A gearbox shaft turns a magnet disc through this part, which also carries the disc's bearing and a stop arm. Datum: the bearing's lower face on the axis, up positive, mm.

- Ball bearing, bore 10, from 0 to 5, fitted from above. It must hold this part both up and down, as the disc is pushed and pulled along the axis.
- Magnet disc from −3 down to −16.7, with a 9.0 hexagonal hole that has one corner cut back to the flats' distance.
- Stop arm, 3 thick, from 7.4 to 10.4. Arm and magnet must each go on in one position only.
- Shaft from above: 5 mm square from 4.0 up to 11.5, then 6 mm round. It may enter any way round and must not bottom.
- Torque: 1.6 Nm.
- The part must not short the magnet's field.
- Yearly need: 200.

Sitting inside a magnet, the part has to be non-magnetic, and it is turned, milled and broached, so I choose free-cutting 303 stainless.

A 10 mm journal takes the bearing. Below it a 12.6 mm collar, 3 mm thick, bears on the inner ring and spaces the magnet. Above it a groove of 9.6 mm diameter takes a snap ring, so the part is held both ways.

The hexagon is 8.9 mm across flats, leaving 0.05 mm a side for adhesive, and 13 mm long. One corner is cut to match the magnet's hole. The arm's seat is a 9.6 mm round with three flats, which also fits one way only and is small enough for the bearing to pass over it.

The socket is 5.1 mm square and 7.5 mm deep, which leaves 1.1 mm under the shaft's tip and 1.1 mm below its round shoulder. A 5 mm bore runs right through, so the broach cuts little more than the corners. A cone leads the shaft in.

The part in CadQuery (millimetres):

```python
"""Hex insert. It carries both magnet and stop arm, so the square may enter any way round. The shoulder under the bearing lies at z = 0."""

import math

import cadquery as cq

LEAD_IN = 0.3
HEX_AF = 8.9
HEX_L = 13
INSERT_COLLAR_D, INSERT_COLLAR_H, JOURNAL_L, JOURNAL_BREAK = 12.6, 3, 7.4, 0.15
SQUARE, SQUARE_PLAY, SQUARE_DEPTH, SQUARE_SINK_D = 5, 0.1, 7.5, 6.6
BEARING_BORE = 10
BEARING_W = 5
SHAFT_GROOVE_D = 9.6
SHAFT_RING_T = 0.8
RING_PLAY = 0.1
ARM_W = 13
ARM_T = 3
ARM_SEAT_D = 9.6
ARM_SEAT_AF = 8
ARM_SEAT_R = 1.6


def keyed_hexagon(across_flats):
    """The corner at +y is cut back as far as the flats, so the magnet goes on one way only."""
    flat = across_flats / 2
    side = across_flats / math.sqrt(3)
    key = flat * (2 - math.sqrt(3))
    return [
        (key, flat),
        (flat, side / 2),
        (flat, -side / 2),
        (0, -side),
        (-flat, -side / 2),
        (-flat, side / 2),
        (-key, flat),
    ]


def arm_seat(play=0):
    """Three flats and a round side at -y, so the stop arm goes on one way only."""
    return (
        cq.Sketch()
        .circle((ARM_SEAT_D + play) / 2)
        .push([(0, (ARM_SEAT_AF + play - ARM_W) / 2)])
        .rect(ARM_SEAT_AF + play, ARM_W, mode="i")
        .reset()
        .vertices()
        .fillet(ARM_SEAT_R + play / 2)
    )


groove = (
    cq.Workplane("XY", origin=(0, 0, BEARING_W))
    .circle(INSERT_COLLAR_D / 2)
    .circle(SHAFT_GROOVE_D / 2)
    .extrude(SHAFT_RING_T + RING_PLAY)
)
hexagon = (
    cq.Workplane("XY", origin=(0, 0, -INSERT_COLLAR_H))
    .polyline(keyed_hexagon(HEX_AF))
    .close()
    .extrude(-HEX_L)
)

result = (
    cq.Workplane("XY")
    .circle(BEARING_BORE / 2)  # k5 for bearing 6800
    .extrude(JOURNAL_L)
    .faces(">Z")
    .edges()
    .chamfer(JOURNAL_BREAK)
    .faces(">Z")
    .workplane(origin=(0, 0, 0))
    .placeSketch(arm_seat())
    .extrude(ARM_T)
    .faces(">Z")
    .edges()
    .chamfer(LEAD_IN)
    .union(cq.Workplane("XY").circle(INSERT_COLLAR_D / 2).extrude(-INSERT_COLLAR_H))
    .union(hexagon)
    .faces("<Z")
    .edges()
    .chamfer(LEAD_IN)
    .cut(groove)
    .faces(">Z")
    .workplane(origin=(0, 0, 0))
    .cskHole(SQUARE, SQUARE_SINK_D, 90)
    .faces(">Z")
    .workplane(origin=(0, 0, 0))
    .rect(SQUARE + SQUARE_PLAY, SQUARE + SQUARE_PLAY)
    .cutBlind(-SQUARE_DEPTH)
)
```
